- A cable conduit hangs beside a robot's lifting ram; this part steadies the fitting at its top end and rides up and down with it.
- Datum: the upright side face of the ram's head block, at the block's underside; the block is 28 high.
- The block offers two M5 threads, 11 deep, at height 8 and 18 to each side of the middle.
- The conduit, 35 in diameter, hangs with its axis 103 out from the face.
- The fitting's round nut, 50 in diameter, ends at height 26, and the conduit leaves it downward.
- At the lowest position a fixed lid lies 29 below the datum.
- Load: about 5 N of conduit, and 50 N from a hand leaning on it.
- People pass close by. Dry hall.
- Yearly need: 400.

The nut needs a seat at height 26 and the block offers threads at height 8, so an angle with one bend is enough. I cut it from 2.5 mm stainless, which stays clean without paint.

The upright leg is 26 mm high. It starts level with the block's underside, so it takes nothing from the room over the lid. Two 5.5 mm holes match the threads.

The shelf is 56 mm wide and its top lies at height 26, right under the nut. A 41 mm eye lets the 35 mm conduit through with 3 mm all round, and still supports the 50 mm nut on its rim.

The conduit's 5 N at 103 mm and a hand's 50 N at the free end, 131 mm out, bend the leg hardest across its two holes, with (5 × 103 + 50 × 131) / (45 × 2.5² / 6) = 151 MPa, which stainless bears without a rib. The free end reaches 131 mm out, and its corners are rounded to 20 mm because people pass there.

Left as cut, the sheet's edges are sharp, and they can cut a hand that leans on the shelf or chafe the conduit in the eye. So all edges, the eye's too, are deburred and broken by 0.3 mm. Only the two screw holes, which the screw heads and the block cover, are just deburred.

CAD program (CadQuery, mm):

```python
"""Conduit bracket. z = 0 is the top of its shelf, x = 0 the face on the ram cap."""

import cadquery as cq

CASING_W = 300
RAM_CAP = 154
DUCT_W = 60
CONDUIT_D, CONDUIT_X = 35, -(CASING_W + DUCT_W) / 2
BRACKET, BRACKET_W, BRACKET_LEG, BRACKET_BEND, BRACKET_ROUND, BRACKET_EYE = 2.5, 56, 26, 2.5, 20, CONDUIT_D + 6
BRACKET_BREAK = 0.3  # its edges, which hands and the conduit meet, are broken by hand
CLEAR = {2.5: 2.9, 3: 3.4, 4: 4.5, 5: 5.5, 6: 6.6, 8: 9, 10: 11}

BRACKET_REACH = -CONDUIT_X - RAM_CAP / 2  # the ram cap's side to the conduit

t, tip = BRACKET, -BRACKET_REACH - BRACKET_W / 2
bend = BRACKET_BEND + t
bracket = (
    cq.Workplane("XZ")
    .moveTo(tip, 0)
    .lineTo(-bend, 0)
    .tangentArcPoint((0, -bend), relative=False)
    .lineTo(0, -BRACKET_LEG)
    .lineTo(-t, -BRACKET_LEG)
    .lineTo(-t, -bend)
    .tangentArcPoint((-bend, -t), relative=False)
    .lineTo(tip, -t)
    .close()
    .extrude(BRACKET_W / 2, both=True)
    .edges("|Z and <X")
    .fillet(BRACKET_ROUND)
    .copyWorkplane(cq.Workplane("XY", origin=(-BRACKET_REACH, 0, 0)))
    .hole(BRACKET_EYE, t)
    .edges("%CIRCLE or <Z")
    .chamfer(BRACKET_BREAK)  # from the arcs it runs on along the straight edges
    .copyWorkplane(cq.Workplane("YZ", origin=(0, 0, 8 - BRACKET_LEG)))
    .pushPoints([(-18, 0), (18, 0)])
    .hole(CLEAR[5], t)
)

result = bracket
```
